On each side of a drone's landing frame the front and rear legs end facing each other, 100 mm apart, and this part joins them. Both legs are tubes with a 29 mm bore. From the middle of the gap, their ends are at x = ±50 mm. The front leg stays straight to x = 83 and the rear one to x = -146. Upright M6 bolts, which also hold a battery carrier, cross the legs at x = 69 and x = -71. A hard landing may put up to 150 N m of bending across the gap. It lives outdoors, and we need 600 a year.

A tube inside the legs joins them without a fitting outside, where the battery carrier sits. Stock 28.575 mm tube slides into the 29 mm bores with 0.4 mm of play. With a 1.5 mm wall its section modulus is 821 mm³, so 150 N m gives 183 MPa in the gap. At the rear bolt's hole about 118 N m is left on a weaker section, or some 200 MPa. 6061-T6 yields near 240.

The length is 230 mm, from x = -148 to 82. In front it stops just before the bend. Behind, it reaches 98 mm into the leg, 2 mm past the start of the bend, which the play allows. The fitter pushes it home there first and then slides the front leg on.

Two 6.4 mm holes, 77 and 217 mm from the rear end, take the carrier's bolts, which lock the splice as well. It is sawn, drilled in a jig and anodised.

The part in CadQuery (millimetres):

```python
"""Skid tube. The origin is on its axis at the rear end, 148 mm behind the middle of the gap; x runs forward and z up."""

import math
import cadquery as cq

SIDES = (1, -1)
LEAN, FOOT_Z = 14, 26
RISE = 100
LEG_TOP = 682
LEG_PATH = {"front": [(50, RISE), (120, RISE), (193, 0), (376, 0), (207, LEG_TOP), (59, LEG_TOP)],
            "rear": [(-50, RISE), (-182, RISE), (-258, 0), (-520, 0), (-76, LEG_TOP), (57, LEG_TOP)]}
RAIL_BOLT_Z = 368
SKID_X, SKID_D, SKID_WALL, SKID_BOLT = (-148, 82), 28.575, 1.5, 70


def on_leg(end, z):
    """The x of a leg's long straight at that height."""
    (low_x, low), (high_x, high) = LEG_PATH[end][3:5]
    height = (z - FOOT_Z) / math.cos(math.radians(LEAN))
    return low_x + (high_x - low_x) * (height - low) / (high - low)


CARRIER_X = (on_leg("front", RAIL_BOLT_Z) + on_leg("rear", RAIL_BOLT_Z)) / 2
SKID_HOLES = [(CARRIER_X + s * SKID_BOLT - SKID_X[0], 0) for s in SIDES]
d = SKID_D
wall = SKID_WALL
length = SKID_X[1] - SKID_X[0]

holes = cq.Workplane("XY").pushPoints(SKID_HOLES).circle(6.4 / 2).extrude(d, both=True)

result = (
    cq.Workplane("YZ")
    .circle(d / 2)
    .circle(d / 2 - wall)
    .extrude(length)
    .cut(holes)
)
```
